A dehumidifier's water tank needs a float that tells a reed switch outside the tank when to stop the machine. Take the pivot axis as datum.

The tank has two seats, their inner faces 20.7 mm apart at the axis, each with a 4.2 mm round hole that opens upward through a 3.4 mm throat. The tank limits the swing to 33.5 degrees. The switch stands 21 mm to one side of the axis and 22 mm below it; it is closed while a magnet, 6 mm across and 8 long, is near. It must open once the water stands about 29 mm below the axis, after 15 to 25 degrees of swing. On the side away from the switch there is room 62 mm out at centre, 56 mm out at 20 mm to each side, and 80 mm down, but a shelf 32 mm below the axis takes up the first 10 mm. Toward the switch the tank's wall stands 8.5 mm from the axis and leans in by 0.6 degrees downward; the float rests against it.

The float falls back by its own weight when the tank is emptied. It lives in condensate. 100,000 a year.

I use an air bell, open below, on a short arm. It moulds in one piece, with no second half to weld and leak. PP is lighter than water and bears the wet.

The bell is 20 × 32 mm and 59 mm deep, and its centre stands 24 mm from the axis. It weighs about 9 g and displaces 0.56 cm³ per millimetre, so it starts to lift when about 16 mm deep; the rest of the rise swings the arm. Its depth sets the level at which the machine stops.

The magnet hangs 20 to 28 mm below the axis, level with the switch, so the swing carries it sideways and away. It is pushed into a 6.05 mm socket from below, past two barbs with 0.4 mm of bite. A slot from above lets the mould form their backs.

The 4 mm pivots click through the 3.4 mm throats. The arm is 19.6 mm wide, which leaves 0.55 mm at each seat.

The part in CadQuery (millimetres):

```python
"""Float."""

from math import radians, tan
import cadquery as cq

THIN = 2
DRAFT = 1
LEAST = 0.6
FLOAT_PIN = 4
SEAT_Y = 10
MAGNET_X = 4
MAGNET_Z = -28
MAGNET_H = 8
BELL_X, BELL_Y, BELL_H, BELL_R, BELL_WALL = (-34, -14), 16, 59, 5, 1.7  # the bell's depth sets the level at which the unit stops

bell_middle = sum(BELL_X) / 2
bell_width = BELL_X[1] - BELL_X[0]

# The YX workplanes face down, with their local x along the part's y.
bell = (
    cq.Workplane("YX", origin=(bell_middle, 0, 0))
    .placeSketch(cq.Sketch().rect(2 * BELL_Y, bell_width).vertices().fillet(BELL_R))
    .extrude(BELL_H, taper=LEAST)
)
hollow = (
    cq.Workplane("XY", origin=(bell_middle, 0, -BELL_H))
    .placeSketch(
        cq.Sketch()
        .rect(bell_width - 2 * BELL_WALL, 2 * (BELL_Y - BELL_WALL))
        .vertices()
        .fillet(BELL_R - BELL_WALL)
    )
    .extrude(BELL_H - THIN, taper=LEAST)
)

arm = cq.Workplane("XY", origin=(-6, 0, -THIN)).rect(18, 2 * (SEAT_Y - 0.2)).extrude(THIN)
rib = cq.Workplane("YX", origin=(-7, 0, -1)).rect(1.6, 16).extrude(9, taper=DRAFT)
pin = cq.Workplane("XZ").circle(FLOAT_PIN / 2).extrude(SEAT_Y + 5, both=True)
holder = cq.Workplane("YX", origin=(MAGNET_X, 0, 0)).circle(4.5).extrude(1.5 - MAGNET_Z, taper=LEAST)

barbs = (
    cq.Workplane("YX", origin=(MAGNET_X, 0, MAGNET_Z))
    .pushPoints([(-3.8, 0), (3.8, 0)])
    .rect(2.4, 2.2)
    .extrude(1.5, taper=16)
)
seat = (
    cq.Workplane("XY", origin=(MAGNET_X, 0, MAGNET_Z - 1.5))
    .circle(6.05 / 2)
    .extrude(MAGNET_H + 1.5)
    .cut(barbs)
)

# The slot over the barbs that keep the magnet in the float.
window_h = 1 - MAGNET_Z
window_growth = 2 * window_h * tan(radians(LEAST))
barb_window = (
    cq.Workplane("YX", origin=(MAGNET_X, 0, 1))
    .rect(6.2 + window_growth, 2.4 + window_growth)
    .extrude(window_h, taper=LEAST)
)

result = (
    bell.cut(hollow)
    .union(arm)
    .union(rib)
    .union(pin)
    .union(holder)
    .cut(seat)
    .cut(barb_window)
)
```
